Water hoses come down through a hole in a machine's deck, just above a plate full of electrics. If a hose leaks, this part must throw the water behind that plate.

Datum: the deck's underside, the plate's front face (y 0, back positive) and the hole's middle (x 0), in mm.

- The hole spans x ±30 and y 2 to 70. The hoses leave toward the back.
- The electrics are on the plate's front. Its top lies 59.5 below the deck, with a flange back to y 36.
- To be fitted, the plate is held 12 further forward and 14 higher, and must still pass.
- The deck has blind M4 threads, 9 deep, at x ±35, y −21.
- Load: splashing water only, perhaps with traces of developer.
- One a machine, 30 machines a year.

A bent strip does this job: a lip under the deck, a wall in front of the hole and a sloping spout. It is 1 mm stainless 304, laser-cut and folded twice, because it carries only water and must not rust unseen.

The wall hangs 10 mm ahead of the hole's front edge and is 38 mm high. From its foot the spout falls 9 mm over 54 mm and ends at y 46, which is 10 mm behind the plate's flange. What comes down further back than that misses the plate anyway, so the spout need not cover the whole hole, and the hoses have a free way out.

The slope is shallow for a reason. With the plate held forward and 14 mm up for fitting, only about 1 mm remains between its flange and the spout.

At 100 mm wide, the chute reaches 20 mm past the hole on each side. Two 4.5 mm holes in the lip take the M4 screws. Tumbling rounds the edges near the hoses.

The model, in OpenSCAD:

```openscad
// Splash chute. Hangs from the deck, and throws what comes down the hoses' hole behind the electrical plate.
// x and y are the machine's: the hole's middle lies at x -535, and the plate's front face at y -400. The deck's underside is z 0.

$fn = 96;
eps = 0.01;

CLEAR = 4.5;  // M4
THIN_SHEET = 1;
// under the hoses' hole: lip, wall and spout
CHUTE_X = [-585, -485];
CHUTE_Y = [-430, -408, -354];
CHUTE_DROP = [38, 47];
CHUTE_SCREWS = [for (i = [-1, 1]) [(CHUTE_X[0] + CHUTE_X[1]) / 2 + i * 35, CHUTE_Y[0] + 9]];

lip = CHUTE_Y[0];
wall = CHUTE_Y[1];
spout = CHUTE_Y[2];
knee = CHUTE_DROP[0];
drop = CHUTE_DROP[1];

function unit(v) = v / norm(v);
function left(v) = [-v.y, v.x];

// One face of a bent sheet, at depth to the left of path; the inside radius of the bends is t.
function sheet_face(path, t, depth) =
    let (last = len(path) - 1,
         ways = [for (i = [0 : last - 1]) unit(path[i + 1] - path[i])])
    [
        path[0] + depth * left(ways[0]),
        for (i = [1 : last - 1])
            let (before = ways[i - 1],
                 after = ways[i],
                 turn = sign(before.x * after.y - before.y * after.x),
                 angle = acos(before * after),
                 start = atan2(before.y, before.x),
                 path_radius = turn > 0 ? 2 * t : t,
                 radius = path_radius - turn * depth,
                 centre = path[i] + turn * path_radius * left(before + after) / (1 + before * after),
                 steps = ceil($fn * angle / 360))
            for (k = [0 : steps])
                let (a = start + turn * angle * k / steps)
                centre + turn * radius * [sin(a), -cos(a)],
        path[last] + depth * left(ways[last - 1])
    ];

// Sheet bent along path (y, z), which is one of its faces; the metal lies to the left of it.
module folded(path, t, span) {
    near = sheet_face(path, t, 0);
    far = sheet_face(path, t, t);
    translate([span[0], 0, 0])
        rotate([90, 0, 90])
            linear_extrude(span[1] - span[0])
                polygon(concat(near, [for (i = [len(far) - 1 : -1 : 0]) far[i]]));
}

module holes(d, span, at) {
    for (p = at)
        translate([p.x, p.y, span[0] - eps])
            cylinder(d = d, h = span[1] - span[0] + 2 * eps);
}

difference() {
    folded([[spout, -drop], [wall, -knee], [wall, 0], [lip, 0]], THIN_SHEET, CHUTE_X);
    holes(CLEAR, [-THIN_SHEET, 0], CHUTE_SCREWS);
}
```
